This part carries the torque of a robot joint from its strain wave gear to the next link: 52 N m rated, 113 peak, 191 in an emergency stop. Datum: the seam face, z = 0, with z toward the gear.

- Link: a socket Ø72 H7 from z = −9 to 0, wall 7 mm, with 24 radial M3 screws at z = −4.3, the first at 7.5°. Its floor has Ø3.1 pin holes on Ø65 at 15°, 90°, 150°, 210°, 270° and 330°.
- Main bearing: inner ring Ø45, z = 3 to 13, held by a ring nut M45 × 1, 3 high.
- Gear cup: seats at z = 16, bore Ø16, boss 4.3 thick. Eight M5 screws of class 12.9 on Ø24; four Ø3 pins on Ø27, midway between screws, in Ø3.1 holes.
- A cable tube, Ø13.04, is pressed through the centre.

The joint runs warm and sealed. 1,500 a year.

Gear, bearing and link must run true to each other, so the link's rim, journal, nut thread, gear face and pilot are turned in one chucking. C45 steel expands like the bearing ring. Aluminium would grow (23 − 12) × 10⁻⁶ × 45 × 40 = 0.02 mm tighter in it over 40 K.

The rim is Ø71.98, so close that the radial screws can draw the link's wall onto it. The pins stand midway between those screws and clear them by over 1 mm. A Ø53 shoulder backs the bearing at z = 3, and the Ø45 journal runs on to z = 16 with the thread at its end.

A Ø16 pilot, 2.5 high, alone centres the gear cup. Eight M5 at about 8.6 kN, with friction 0.15, hold 8 × 8,600 × 0.15 × 0.012 = 124 N m, above the peak. The four pins help in emergency stops. The bore is H7 for the cable tube.

CAD program (CadQuery, mm):

```python
"""Output flange 20."""

import math
import cadquery as cq

BEARING_FIT = 0.005
LINK_FIT = 0.01  # an output flange in its link, H7/h7: so close that the radial screws draw the link's wall tight on it
EDGE = 0.3
LEAD_IN = 0.6
PITCH = {3: 0.5, 5: 0.8}
DOWEL, DOWEL_LENGTH = 3, 8
REAM_STOCK, REAM_RUN = 0.2, 0.6  # a reamed hole is drilled smaller and deeper by these
SOCKET_DEPTH = 9
LINK_SCREW_Z = -4.3
DISH_Z = -5
BEARING_Z, BEARING_WIDTH = 3, 10
BEARING_END = BEARING_Z + BEARING_WIDTH
NUT_HEIGHT = 3
FLEX_Z = BEARING_END + NUT_HEIGHT
BOSS_PILOT_Z = FLEX_Z + 2.5

radius = 45
link_screws, link_pins = 24, (90, 150, 210, 270, 330, 15)
journal, rollers = 22.5, 28.5
boss_thickness, boss_circle, boss_screws, boss_thread, pin_circle = 4.3, 12, 8, 5, 13.5
tube = 7

socket = radius - 9
dowel_at = socket - 3.5
tube_seat = tube - 0.5
boss_bore = tube + 1


def tapped(thread, depth):
    """The sizes of a tapped hole, for cboreHole."""
    pitch = PITCH[thread]
    return thread - pitch, thread, depth, depth + 3 * pitch


def reamed(depth):
    """The sizes of a dowel's reamed hole, for cboreHole."""
    return DOWEL - REAM_STOCK, DOWEL, depth, depth + REAM_RUN


def corners(profile):
    """A closed profile of (r, z) or (r, z, chamfer) as points."""
    points = []
    for before, here, after in zip(profile[-1:] + profile[:-1], profile, profile[1:] + profile[:1]):
        if len(here) == 2:
            points.append(here)
            continue
        for other in (before, after):
            share = here[2] / math.dist(other[:2], here[:2])
            points.append((here[0] + (other[0] - here[0]) * share, here[1] + (other[1] - here[1]) * share))
    return points


# One chucking gives the link's rim, the bearing's journal, the thread of its nut, and the face and pilot of the flexspline.
dish, neck, rim, pilot = socket - 9.5, rollers - 2, socket - LINK_FIT, boss_bore - BEARING_FIT
profile = [
    (tube_seat, DISH_Z), (dish, DISH_Z), (dish, -SOCKET_DEPTH, LEAD_IN), (rim, -SOCKET_DEPTH, LEAD_IN), (rim, 0, EDGE), (neck, 0), (neck, BEARING_Z),
    (journal, BEARING_Z), (journal, FLEX_Z, EDGE), (pilot, FLEX_Z), (pilot, BOSS_PILOT_Z, EDGE), (tube_seat, BOSS_PILOT_Z, EDGE)]
flange = cq.Workplane("XZ").polyline(corners(profile)).close().revolve(360, (0, 0, 0), (0, 1, 0))

# flexspline screws
flex_face = cq.Workplane("XY", origin=(0, 0, FLEX_Z))
flange = flange.copyWorkplane(flex_face).polarArray(boss_circle, 0, 360, boss_screws).cboreHole(*tapped(boss_thread, 9.5))

# The screws, tightened to 2 N m, clamp the flange's rim and hold it by their cones.
# The hardened pins clock the link, one way only, and back the screws up in a crash.
flange = (
    flange.copyWorkplane(cq.Workplane("YX", origin=(0, 0, -SOCKET_DEPTH)))
    .pushPoints([(dowel_at * math.sin(math.radians(a)), dowel_at * math.cos(math.radians(a))) for a in link_pins])
    .cboreHole(*reamed(DOWEL_LENGTH / 2 + 0.5))
)
for k in range(link_screws):
    angle = math.radians(180 / link_screws + 360 * k / link_screws)
    x, y = math.cos(angle), math.sin(angle)
    mouth = cq.Plane((socket * x, socket * y, LINK_SCREW_Z), (0, 0, 1), (x, y, 0))
    flange = flange.copyWorkplane(cq.Workplane(mouth)).cboreHole(*tapped(3, 6.5))

# In emergency stops, hardened pins between the screws help their friction to carry the torque from the flexspline into the output flange.
# The pilot alone centres it: the boss is ordered with holes that leave the pins room, and medium-strength retaining compound fills that, so that all pins bear at once.
flange = (
    flange.copyWorkplane(flex_face)
    .polarArray(pin_circle, 180 / boss_screws, 360, boss_screws // 2)
    .cboreHole(*reamed(DOWEL_LENGTH - boss_thickness + 0.2))
)

result = flange
```
